Seventeen lines pass from a robot's connector box into its base drum through a cast doorway. Design the frame that seals the doorway round them to IP54. One per robot, 400 a year.

The doorway has a flat sill 110 mm wide, is 88 mm high and narrows by 1.5° a side, all as cast. Its wall is 10 mm thick and curved, with a radius of 197 mm on the drum side. The frame is pushed in from the drum.

A separate round core, 65 mm across, is pressed in last, centred 44 mm above the sill. The lines lie half in it, on a 64 mm circle. Diameters and angles, from the top, anticlockwise seen from the drum: 4 mm at 7, 24, 42, 183, 313, 331 and 349°; 5 at 61, 109 and 294°; 6 at 226°; 7 at 163, 204 and 248°; 8 at 272°; 10 at 85°; 12 at 135°.

Plugs up to 50 mm across must pass before the core goes in.

A cast opening varies, so the seal has to come from squeeze. The frame is compression-moulded EPDM, 1.5 to 2 mm larger than the doorway on every side. It tapers by 1.5° toward the box, so that the smaller end enters first and the rubber tightens as it goes in.

Depth follows from the curved wall. Across the 110 mm doorway the curve falls back by 8 mm, and with 10 mm of wall that makes 18. At 20 mm deep the block bears on the wall over its whole width.

The middle is a plain 64 mm hole, which lets the plugs through and grips the 65 mm core. Seventeen half-round grooves open into it at the given angles, each 0.5 mm under its line's diameter, so each line is squeezed between frame and core. Above and below the circle at least 11 mm of rubber is left behind the grooves. The grooves run straight through, so the part leaves a simple two-part mould.

The part in FreeCAD (millimetres):

```python
"""Cable entry. A tapered rubber frame, a little larger than the door that it fills.

The origin is the hole's centre on the box side, 44 above the sill; x points up and z into the drum.
"""

import math
import FreeCAD as App
import Part
from FreeCAD import Vector

Z = Vector(0, 0, 1)
DRAFT = 1.5

FOOT_TOP = 22
BOX_DOOR = (110, 88)
ENTRY, ENTRY_DEPTH, ENTRY_CIRCLE, ENTRY_GRIP = Vector(208, 0, 66), 20, 64, 0.5
LEADS = {  # diameter, and angle from the top; the last two numbers aren't used here
    "earth base": (4, 24, 0, 0),
    "earth 1": (4, 42, 9, 276), "encoder 2": (5, 61, 9, 314), "power 1": (10, 85, 6.5, 20), "encoder 1": (5, 109, 8.5, 97), "power 2": (12, 135, 5.5, 200),
    "power 5": (7, 163, 8.5, 175), "encoder 4": (4, 183, 10, 215), "power 6": (7, 204, 1, 235), "air": (6, 226, 9, 251), "power 4": (7, 248, 8.5, 301),
    "power 3": (8, 272, 8, 91), "encoder 3": (5, 294, 9.5, 346), "encoder 6": (4, 313, 10, 19), "earth 3": (4, 331, 5.5, 32), "encoder 5": (4, 349, 10, 135),
    "earth 2": (4, 7, 10, 48),
}
RUBBER_FIT = 2
CORNER_RADIUS = 4


def outline(centres, radius, z):
    """A rounded polygon at height z, from the centres of its corner arcs, counterclockwise."""
    points = [Vector(x, y, z) for x, y in centres]
    following = points[1:] + points[:1]
    normals = []
    for a, b in zip(points, following):
        along = (b - a).normalize()
        normals.append(Vector(along.y, -along.x, 0))
    edges = []
    for i, (a, b) in enumerate(zip(points, following)):
        n, n_next = normals[i], normals[(i + 1) % len(normals)]
        middle = (n + n_next).normalize()
        edges.append(Part.LineSegment(a + n * radius, b + n * radius).toShape())
        edges.append(Part.Arc(b + n * radius, b + middle * radius, b + n_next * radius).toShape())
    return Part.Wire(edges)


def mirrored(half):
    return half + [(x, -z) for x, z in half[::-1]]


def lead_grooves():
    # each cylinder's seam faces the middle of the hole
    grooves = []
    for diameter, angle, *_ in LEADS.values():
        groove = Part.makeCylinder((diameter - ENTRY_GRIP) / 2, ENTRY_DEPTH, Vector(-ENTRY_CIRCLE / 2, 0, 0))
        grooves.append(groove.rotated(Vector(0, 0, 0), Z, angle + 180))
    return grooves


sill = FOOT_TOP - ENTRY.z
low, high, half = sill - RUBBER_FIT, sill + BOX_DOOR[1] + RUBBER_FIT, BOX_DOOR[0] / 2 + RUBBER_FIT
slope = BOX_DOOR[1] * math.tan(math.radians(DRAFT)) / (high - low)
inset = CORNER_RADIUS * math.sqrt(1 + slope ** 2)
centres = mirrored([(x, half - (x - low) * slope - inset) for x in (low + CORNER_RADIUS, high - CORNER_RADIUS)])[::-1]

shrink = ENTRY_DEPTH * math.tan(math.radians(DRAFT))
entry = Part.makeLoft([
    outline(centres, CORNER_RADIUS - shrink, 0),
    outline(centres, CORNER_RADIUS, ENTRY_DEPTH),
], True, True)

# the hole's seam lies in a lead's groove
hole = Part.makeCylinder(ENTRY_CIRCLE / 2, ENTRY_DEPTH).rotated(Vector(0, 0, 0), Z, LEADS["earth 2"][1])
entry = entry.cut(hole)
for groove in lead_grooves():
    entry = entry.cut(groove)

result = entry
Part.show(result)
```
